800 a year, two per gripper, the second turned half round the tool axis. The jaw slides on crossed rollers, is driven by a pinion and carries a finger.

Datum: X from the middle of its guided length, Y from the tool axis, Z from the inner rollers' centres.

- Rollers 4 mm: inner row at Y 5.3, Z 0, supporting from below and inboard; outer row at Y 9.8, Z 7, from above and outboard. Five per row, 4.4 mm pitch, shifting ±2.5 mm along the jaw
- Pinion on the axis: module 0.5, 20°, rack reference line at Y 3.15, teeth from Z 2.3 to 9.2
- Travel ±5 mm; housing walls at ±17.3 mm from the axis and Y 13.8, with 3.8 mm corner radii, ending at Z -6; end plates at ±13.98 mm stop the rack
- Cover at Z -6 to -4.5, slot Y 7.0 to 11.5, starting at -5 mm from the axis and open at its outer end
- Finger: against a face at X 15, one M6 at Y 0, Z -15.2, two 3 mm pins at Y ±6

Worst loads: 200 N along X, or 100 N along Y, at Z -54.5, Y 0. Straight grinding wheels only.

One piece has to be race, rack and bracket. I choose 16MnCr5, milled from both flanks and the finger's face, rack cut, case-hardened and the races ground: hard surfaces over a tough core.

The slide is 24 mm long. The end rollers reach 8.8 + 2.5 = 11.3 mm from its middle, just short of the 0.4 mm run-in ramps, and at full travel it clears the housing's end walls by 0.3 mm and the rounded corners by 0.23 mm. The races are square steps at opposite corners, open to a straight wheel, with 3 mm of height between them. The rack is 18 mm long, so its end meets the stop plate at ±5 mm while the slide passes by.

Only a web of 3.9 x 10 mm goes through the cover's slot. Plain bending there is 200 × 52.5 / 65 = 162 MPa along X and, the thin way, 100 × 52.5 / 25.4 = 207 MPa along Y, but the finger pulls 9 mm to one side and twists it, so its ends have 1.5 mm blends. Local peaks need a fatigue test. Below, a lug 18 mm wide and 6 mm thick takes the M6 and the pins.

The model, in CadQuery:

```python
"""Jaw. Slide with two races, the rack on its inner side, and the lug for the finger; x = 0 is under the pinion at half stroke."""

import math
import cadquery as cq

LENGTH = 132.7
FLANGE_Z = 173.5
RING_H = 27.3
COLLAR_H = 8.5
SEAM = 0.2
HOUSING_H = 77.6
PRESS = 0.02
SPIGOT_H = 5
GAP_SHUT = 8
GAP_OPEN = 28
LUG_T, LUG_W, LUG_TOP = 6, 18, -7.5  # the lug's top leaves room under the housing for the web's blends
LUG_HOLE_UP = 4.5
PIN_PITCH = 12
PIN_D = 3
ROLLER_D = 4
INNER_ROW_Y, OUTER_ROW_Y, OUTER_ROW_Z = 5.3, 9.8, 7
RACE_GAP = 0.4
RACE_ROOT_R = 0.3
RAMP_L = 0.4
RAMP_H = 0.15
SLIDE_L, SLIDE_IN, SLIDE_OUT, SLIDE_BOTTOM, SLIDE_CORNER = 24, 3.8, 11.2, -2, 0.5
WEB_FROM, HEEL_BOTTOM, WEB_BLEND, LUG_BLEND = 2, -12, 1.5, 0.5
RACK_L, RACK_GAPS = 18, 9  # the rack's ends meet the end stops
RAIL_BOTTOM = -4.5
SHEET_T = 1.5
MODULE, TEETH, SHIFT, PRESSURE_ANGLE, BACKLASH = 0.5, 12, 0.3, 20, 0.03
RING_Z = FLANGE_Z - SEAM - RING_H
COLLAR_Z = RING_Z - SEAM - COLLAR_H
NOSE_Z = COLLAR_Z - SEAM - HOUSING_H
RACE_H = SHEET_T - RAIL_BOTTOM
RACE_Z = NOSE_Z + RACE_H
LUG_BOTTOM = FLANGE_Z + SPIGOT_H - LENGTH - RACE_Z
LUG_HOLE_Z = LUG_BOTTOM + LUG_HOLE_UP
LUG_X = (GAP_SHUT + GAP_OPEN) / 4
ROLLER_R = ROLLER_D / 2
INNER_FLANK, INNER_TREAD = INNER_ROW_Y + ROLLER_R, ROLLER_R
OUTER_FLANK, OUTER_TREAD = OUTER_ROW_Y - ROLLER_R, OUTER_ROW_Z - ROLLER_R
BASE_TREAD = OUTER_ROW_Z + ROLLER_R
SLIDE_TOP = BASE_TREAD - RACE_GAP
HEEL_SLOPE = SLIDE_OUT - LUG_W / 2
PITCH_R = MODULE * TEETH / 2
RACK_LINE = PITCH_R + SHIFT * MODULE
RACK_TIP = RACK_LINE - MODULE
PIN_YS = (-PIN_PITCH / 2, PIN_PITCH / 2)
JAW_SECTION = [(SLIDE_IN, INNER_TREAD), (INNER_FLANK, INNER_TREAD), (INNER_FLANK, LUG_TOP), (SLIDE_IN, LUG_TOP), (SLIDE_IN, HEEL_BOTTOM), (LUG_W / 2, HEEL_BOTTOM),
               (SLIDE_OUT, HEEL_BOTTOM + HEEL_SLOPE), (SLIDE_OUT, OUTER_TREAD), (OUTER_FLANK, OUTER_TREAD), (OUTER_FLANK, SLIDE_TOP), (SLIDE_IN, SLIDE_TOP)]


def cove(workplane, radius):
    """Outlines the fill of a square inside corner at the workplane's origin; the corner opens toward -x and -y."""
    middle = -radius * (1 - math.sqrt(0.5))
    return workplane.moveTo(0, 0).lineTo(-radius, 0).threePointArc((middle, middle), (0, -radius)).close()


slope, half_gap = math.tan(math.radians(PRESSURE_ANGLE)), (math.pi * MODULE / 2 + BACKLASH) / 2
mouth, floor, root = half_gap + MODULE * slope, half_gap - 1.25 * MODULE * slope, RACK_LINE + 1.25 * MODULE
end = SLIDE_L / 2

part = cq.Workplane("YZ", origin=(-end, 0, 0)).polyline(JAW_SECTION).close().extrude(end + LUG_X + LUG_T)
for y, z, radius in ((INNER_FLANK, INNER_TREAD, RACE_ROOT_R), (OUTER_FLANK, OUTER_TREAD, RACE_ROOT_R), (INNER_FLANK, LUG_TOP, WEB_BLEND)):
    part = part.edges("|X").edges(cq.selectors.NearestToPointSelector((0, y, z))).fillet(radius)

# only the web goes down to the lug
for x, z in ((WEB_FROM - SLIDE_L / 2, SLIDE_BOTTOM - SLIDE_L / 2), (end + SLIDE_L / 2, LUG_TOP + SLIDE_L / 2)):
    part = part.cut(
        cq.Workplane("XZ", origin=(x, LUG_W, z)).rect(SLIDE_L, SLIDE_L).extrude(2 * LUG_W).edges("|Y").fillet(WEB_BLEND)
    )

# the lug's side
part = part.cut(
    cq.Workplane("XY", origin=(end + SLIDE_L / 2, LUG_W / 2 + SLIDE_L / 2, -SLIDE_L))
    .rect(SLIDE_L, SLIDE_L)
    .extrude(2 * SLIDE_L)
    .edges("|Z")
    .fillet(LUG_BLEND)
)

for flank, tread, way in ((INNER_FLANK, INNER_TREAD, 1), (OUTER_FLANK, OUTER_TREAD, -1)):  # run-in ramps for the end rollers
    ramp = (
        cq.Workplane("XZ", origin=(0, flank - way * RACE_ROOT_R, 0))
        .polyline([(end - RAMP_L, tread), (end, tread), (end, tread + way * RAMP_H)])
        .close()
        .extrude(way * ROLLER_D)
    )
    part = part.cut(ramp).cut(ramp.mirror("YZ"))

part = part.cut(
    cq.Workplane("XY", origin=(0, 0, -SLIDE_L))
    .pushPoints([(end, SLIDE_OUT), (-end, SLIDE_OUT)])
    .polygon(4, 2 * SLIDE_CORNER)
    .extrude(2 * SLIDE_L)
)

rack = [(-RACK_L / 2, SLIDE_IN), (-RACK_L / 2, RACK_TIP)]
for i in range(RACK_GAPS):
    x = (i - (RACK_GAPS - 1) / 2) * math.pi * MODULE
    rack += [(x - mouth, RACK_TIP), (x - floor, root), (x + floor, root), (x + mouth, RACK_TIP)]
rack += [(RACK_L / 2, RACK_TIP), (RACK_L / 2, SLIDE_IN)]
part = part.union(cq.Workplane("XY", origin=(0, 0, INNER_TREAD)).polyline(rack).close().extrude(SLIDE_TOP - INNER_TREAD))

part = part.union(
    cq.Workplane("YZ", origin=(LUG_X, 0, (LUG_TOP + LUG_BOTTOM) / 2)).rect(LUG_W, LUG_TOP - LUG_BOTTOM).extrude(LUG_T)
)

# blends where the lug meets the heel
part = part.union(
    cove(cq.Workplane("XZ", origin=(LUG_X, LUG_W / 2, HEEL_BOTTOM)), WEB_BLEND).extrude(LUG_W / 2 - SLIDE_IN)
)
part = part.union(
    cove(cq.Workplane("XY", origin=(LUG_X, SLIDE_IN, LUG_TOP)), LUG_BLEND).extrude(HEEL_BOTTOM - LUG_TOP)
)

lug_face = cq.Workplane("YZ", origin=(LUG_X, 0, LUG_HOLE_Z))
part = part.cut(lug_face.circle(6 / 2).extrude(LUG_T))
part = part.cut(lug_face.pushPoints([(y, 0) for y in PIN_YS]).circle((PIN_D + PRESS) / 2).extrude(LUG_T))

result = part
```
